Four legs carry a stack of tiles above a sheet-metal equipment box. Each leg stands inside the box's corner and must be fixed down through its floor; your part ends the leg. Datum: the leg's axis, on the box's floor.

The leg is square steel tube, 28.6 mm with a 1.5 mm wall and 3 mm corners. Its top is closed by welding. Under the box's 1.2 mm floor lies a frame tube with a 2 mm wall. Floor and wall have a 9 mm hole on the leg's axis, and a bolt can be put in only from below.

The box's walls are 15.8 and 16.8 mm from the axis on two sides. The worst leg presses down with 920 N, and the stand must not lift when the machine is jolted. It makes 160 a year.

With the bolt coming from below and the tube closed above, the thread must be in the foot itself. A base plate spread all round is out, because the walls leave only 1.5 and 2.5 mm beyond the tube.

So the foot is a square of S235 the size of the tube, 28.6 mm with the same 3 mm corners. It is laser-cut and welded on flush all round. It is 9.53 mm thick, which gives an M8 more than a diameter of thread. An M8 × 16 with its washer passes floor and frame wall and fills that thread.

The hole goes right through. It vents the leg, which would otherwise be a sealed tube during welding, and it is tapped afterwards. Pressing on the floor, 920 N over this area is little more than 1 MPa.

The model, in CadQuery:

```python
"""Leg foot."""

import cadquery as cq

INCH = 25.4
FLANGE = 9.53
STAND_TUBE = 1.125 * INCH
STAND_WALL = 1.5


result = (
    cq.Workplane("XY")
    .rect(STAND_TUBE, STAND_TUBE)
    .extrude(FLANGE)
    .edges("|Z")
    .fillet(2 * STAND_WALL)
    .faces(">Z")
    .workplane()
    .hole(8)
)
```
